Riveted on top of a pulse valve's rubber diaphragm, opposite a 32 mm sealing disc, this part spreads the clamp and ends the valve's lift. From its underside, the cover's flat aluminium roof is 9.4 mm up when the valve is shut, lies between 21 and 36 mm across, and is crossed by five grooves about 2.2 mm wide; the part must meet it after 6 mm of travel and pass on 1,135 N, a million times. A 5 mm rivet with a 13.5 mm head holds it with 2 kN, and a 17 mm spring stands on it round that head, in air that carries condensate; 30,000 are made a year.

With 9.4 mm of room and 6 mm of lift, the part must be 3.4 mm high. A solid disc of that height would be heavy to move at every pulse, so it is a shallow cup drawn from 1.5 mm sheet, with its rim as the stop.

The cup is 31 mm across, so the rim touches the roof between 28 and 31 mm. Less the grooves, that is 123 mm², and 1,135/123 = 9 MPa is easy on cast aluminium.

Turning the rim up also takes the cut edge away from the rubber, which meets a rounded corner of 3.1 mm radius instead. Inside, the floor is flat to 24.8 mm across, enough for the spring.

The hole is 5.2 mm for the rivet. Stainless 304 stands the condensate. The plate is blanked, drawn, then pierced, so that drawing doesn't pull the hole out of round.

The part in CadQuery (millimetres):

```python
"""Backing plate."""

import cadquery as cq

PLATE_D, PLATE_T, PLATE_H, PLATE_BEND = 31, 1.5, 3.4, 1.6
RIVET_HOLE = 5.2

outside = PLATE_D
height = PLATE_H
wall = PLATE_T
bend = PLATE_BEND
hole = RIVET_HOLE

r = outside / 2

result = (
    cq.Workplane("XZ")
    .moveTo(hole / 2, 0)
    .lineTo(r - wall - bend, 0)
    .tangentArcPoint((bend + wall, bend + wall))
    .lineTo(r, height)
    .lineTo(r - wall, height)
    .lineTo(r - wall, wall + bend)
    .tangentArcPoint((-bend, -bend))
    .lineTo(hole / 2, wall)
    .close()
    .revolve(360, (0, 0, 0), (0, 1, 0))
)
```
